- The lower shell of a drone's lift-out battery. Datum: the middle of the cells, in the plane where a lid closes it; y forward, z up.
- Cells: 276 × 70 × 198 mm, 8.9 kg, lowered in onto a 1 mm adhesive pad. Their top stays at least 8 mm below the lid plane.
- Lid rim: corners (±52, -94), (±82, -45), (±158, -45), (±158, 45); screws at (±153.5, ±22). The handle is on the lid, so the cells hang from this joint: 100 N.
- Control board: underside at z 18, screws at (±44, -62). Its power socket, 76 × 20 mm, faces down at (0, -70).
- The pack drops into a well, 309.9 × 83.9 mm at z -94, narrowing by 1° a side to its floor at z -210.
- Two catches reach in to x ±162 at y 22, just above z 0.
- IP54, flame-retardant, 0 to 45 °C. 20,000 a year.

A deep box with a rear shelf asks for injection moulding. I use PC-ABS of grade V0, for toughness and flame resistance.

The box is 312 × 86 mm at the top and 210 mm deep, with 2.5 mm walls. One degree of draft frees it from the mould and matches the well, where it has 0.6 mm of play a side. At the floor, 73.8 mm is left for 70 mm of cells.

A 3 mm flange follows the lid. Its rear part holds the socket's opening, and two posts lift the board to z 18. Ledges reach x ±172, so each catch overlaps by 10 mm.

The four lid screws enter 14 mm bosses, set in grooves of the end walls and so outside the cell room. Inside of them runs a groove, 0.8 mm deep, for a bead of silicone. It seals and bonds the lid all round, so the screws, at about 25 N each, don't carry the cells alone. Inside corners are rounded in the cell room, under the flange and at the board's posts. Where the ledges and the lid screws' bosses join the flange and walls, they are still sharp as drawn. The ledges take the catches' load, so their corners with flange and bosses must get a radius of 0.8 mm before the mould is cut.

The model, in CadQuery:

```python
"""Battery case, drawn in the drone's frame: the brief's datum lies at (0, -206, 650), with the axes the same way."""

import math
import cadquery as cq


def both_sides(half):
    """The right half of an outline or pattern, from rear to front, and its mirror image."""
    return [*half, *((-x, *rest) for x, *rest in reversed(half))]


def centred(width, length, radius, at):
    x0, x1 = at[0] - width / 2, at[0] + width / 2
    y0, y1 = at[1] - length / 2, at[1] + length / 2
    return [(x1, y0, radius), (x1, y1, radius), (x0, y1, radius), (x0, y0, radius)]


CORNER_R, ROOT_R = 1.2, 0.8  # inside corners: between walls, and at the feet of the board's posts
BEAM_X = 195
BATTERY_Y, BATTERY_WALL = -206, 2.5
BATTERY_LID = both_sides([(52, -300, 12), (82, -251, 6), (158, -251, 14), (158, -161, 14)])
BATTERY_CASE = centred(312, 86, 11, (0, BATTERY_Y))
BATTERY_FOOT = 440
BATTERY_LIP = 650
BATTERY_EDGE, BATTERY_GROOVE = 4, 7
BATTERY_BOSS_D = 8.4
BATTERY_BOSS_H = 14
BEAD_INSET = 1
BEAD_W = 1
BEAD_DEPTH = 0.8
BATTERY_SCREWS = both_sides([(153.5, BATTERY_Y - 22), (153.5, BATTERY_Y + 22)])
BMS_Z = 668
BMS_POST_D = 7.5
BMS_SCREWS = both_sides([(44, -268)])
PLUG_Y = -276
PLUG_W = 76
PLUG_T = 20
CATCH_Y = -184
CATCH_L = 33


def outline(corners, inset=0.0, z=0.0):
    """A wire through corners (x, y, radius), anticlockwise, with every side moved inward by inset."""
    points = [cq.Vector(x, y, z) for x, y, _ in corners]
    arcs = []
    for k, point in enumerate(points):
        before = (point - points[k - 1]).normalized()
        after = (points[(k + 1) % len(points)] - point).normalized()
        turn = math.atan2(before.cross(after).z, before.dot(after))
        inward = cq.Vector(0, 0, 1).cross(before + after).normalized()
        corner = point + inward * (inset / math.cos(turn / 2))
        radius = max(corners[k][2] - math.copysign(1, turn) * inset, 0.5)
        leg = radius * abs(math.tan(turn / 2))
        middle = corner + inward * math.copysign(radius / math.cos(turn / 2) - radius, turn)
        arcs.append((corner - before * leg, middle, corner + after * leg))
    edges = []
    for k, arc in enumerate(arcs):
        edges.append(cq.Edge.makeLine(arcs[k - 1][2], arc[0]))
        edges.append(cq.Edge.makeThreePointArc(*arc))
    return cq.Wire.assembleEdges(edges)


def drafted(corners, z0, z1, draft, inset=0.0):
    """An outline drawn from z0, where it is widest, to z1."""
    lean = abs(z1 - z0) * math.tan(math.radians(draft))
    return cq.Workplane(obj=cq.Solid.makeLoft([outline(corners, inset, z0), outline(corners, inset + lean, z1)], True))


def posts(places, d, z0, z1, draft):
    """Round bosses or core pins, d across at z0 and narrowing toward z1."""
    height, lean = abs(z1 - z0), abs(z1 - z0) * math.tan(math.radians(draft))
    along = cq.Vector(0, 0, math.copysign(1, z1 - z0))
    return cq.Workplane().newObject(
        [cq.Solid.makeCone(d / 2, d / 2 - lean, height, cq.Vector(x, y, z0), along) for x, y in places]
    )


def battery_case_form():
    """A drafted body with a groove down its side under each screw lug."""
    return (
        drafted(BATTERY_CASE, BATTERY_LIP, BATTERY_FOOT, 1)
        .faces("<Z").edges().fillet(BATTERY_EDGE)
        .cut(posts(BATTERY_SCREWS, BATTERY_GROOVE, BATTERY_LIP, BATTERY_FOOT, -1))
    )


def room_level(z):
    """The section of the case's inside at z, with the corners beside the grooves rounded."""
    inset = BATTERY_WALL + (BATTERY_LIP - z) * math.tan(math.radians(1))
    beside_grooves = cq.selectors.BoxSelector((-160, BATTERY_Y - 31.5, -1), (160, BATTERY_Y + 31.5, 1))
    return (
        cq.Sketch()
        .face(outline(BATTERY_CASE, inset))
        .push(BATTERY_SCREWS)
        .circle(BATTERY_GROOVE / 2 + inset, mode="s")
        .reset()
        .clean()
        .vertices(beside_grooves)
        .fillet(BATTERY_EDGE - BATTERY_WALL)
        .reset()
        .moved(cq.Location(cq.Vector(0, 0, z)))
    )


def battery_room():
    """The case's inside, with every corner rounded."""
    return (
        cq.Workplane("XY")
        .placeSketch(room_level(BATTERY_LIP), room_level(BATTERY_FOOT + BATTERY_WALL))
        .loft(ruled=True)
        .faces("<Z").edges().fillet(CORNER_R)
    )


def bead_groove():
    """It takes the silicone that seals and bonds the lid all round, inside of its screws; the same silicone closes the gap round the socket."""
    floor = BATTERY_LIP - BEAD_DEPTH
    outer, inner = (
        drafted(BATTERY_LID, BATTERY_LIP, floor, draft, BEAD_INSET + step)
        .cut(posts(BATTERY_SCREWS, BATTERY_BOSS_D + 2 * step, BATTERY_LIP, floor, -draft))
        for step, draft in ((0, 3), (BEAD_W, -3))
    )
    return outer.cut(inner)


case = battery_case_form().union(drafted(BATTERY_LID, BATTERY_LIP, BATTERY_LIP - 3, 3))
underside = case.faces("|Z").faces(">Z[1]").val()
case = case.newObject([edge for wire in underside.innerWires() for edge in wire.Edges()]).fillet(CORNER_R)

case = (
    case
    .union(drafted(centred(2 * (BEAM_X - CATCH_L + 10), 22, 4, (0, CATCH_Y)), BATTERY_LIP, BATTERY_LIP - 3, 3))  # ledges for the catches
    .cut(battery_room())
    .union(posts(BATTERY_SCREWS, BATTERY_BOSS_D, BATTERY_LIP, BATTERY_LIP - BATTERY_BOSS_H, 1))
    .union(posts(BMS_SCREWS, BMS_POST_D, BATTERY_LIP, BMS_Z, 1))
)
case = (
    case.edges("%CIRCLE")
    .filter(lambda edge: abs(edge.radius() - BMS_POST_D / 2) < 0.001 and abs(edge.Center().z - BATTERY_LIP) < 0.01)
    .fillet(ROOT_R)
)

case = (
    case
    .cut(posts(BATTERY_SCREWS, 3.5, BATTERY_LIP, BATTERY_LIP - BATTERY_BOSS_H, 0.5))
    .cut(posts(BMS_SCREWS, 2.45, BMS_Z, BMS_Z - 10, 0.5))
    .cut(posts(BMS_SCREWS, 3.6, BATTERY_LIP - 3, BMS_Z - 10, 1))
    .cut(drafted(centred(PLUG_W + 0.6, PLUG_T + 0.6, 3.3, (0, PLUG_Y)), BATTERY_LIP - 3, BATTERY_LIP, 3))
    .cut(bead_groove())
)

result = case
```
